Heat lost downward from a 27 W block heater has to be cut, inside a closed plastic pocket. The pocket's floor is 101 x 65 mm. Take its middle as x = y = 0 and its floor as z = 0.

The heater's underside is at z 5.5 and may reach 102 °C in use; in a fault its cut-out opens only at 120 °C, and the piece must stand that too. Four bosses, 7.7 mm across at the foot, stand at (±45, ±27). A cut-out of 16 x 7 mm hangs down to z 2 at (9, -9), a sensor of 5 mm diameter to the same depth at (9, 9), and the heater's lead pad to z 2.5 between them. A socket with a 10 x 22 mm flange stands on the floor at (-42, 0). Six leads with some slack run from it to these parts, and are laid in by hand after the insulation.

The whole pocket shakes at 1,400 rpm, so the piece must stay in place by itself. Quantity: 1,000 a year.

A flat pad of heat-resistant foam, cut on a steel-rule die, needs no further shaping. At 5 mm it fills the pocket up to 0.5 mm below the heater, so it doesn't push on the foil.

The outline is 99 x 63 mm, 1 mm short of the walls on each side. Square notches of 10.5 mm clear the bosses at the corners. Walls and bosses together keep the pad from wandering.

Separate windows for socket, cut-out, sensor and lead pad would leave narrow webs and no path for the wires. One bay takes them all. It runs from the left edge to x 20 and from y -15 to 23, and the leads' slack lies in it. This gives up foam under part of the heater, but air shut in the pocket still insulates there.

CAD program (CadQuery, mm):

```python
"""Block insulation. Its open bay takes the socket and the slack of the leads."""

import cadquery as cq

PITCH = 9
BELLY = (101, 65)
BLOCK_BOSSES = [(x, y) for y in (-3 * PITCH, 3 * PITCH) for x in (-5 * PITCH, 5 * PITCH)]
FOAM_T = 5

bosses = (
    cq.Workplane("XY")
    .pushPoints(BLOCK_BOSSES)
    .rect(12, 12)
    .extrude(FOAM_T)
    .edges("|Z")
    .fillet(1)
)
bay = (
    cq.Workplane("XY")
    .center(-20, 4)
    .rect(80, 38)
    .extrude(FOAM_T)
    .edges("|Z")
    .fillet(3)
)

result = (
    cq.Workplane("XY")
    .rect(BELLY[0] - 2, BELLY[1] - 2)
    .extrude(FOAM_T)
    .cut(bosses)
    .cut(bay)
)
```
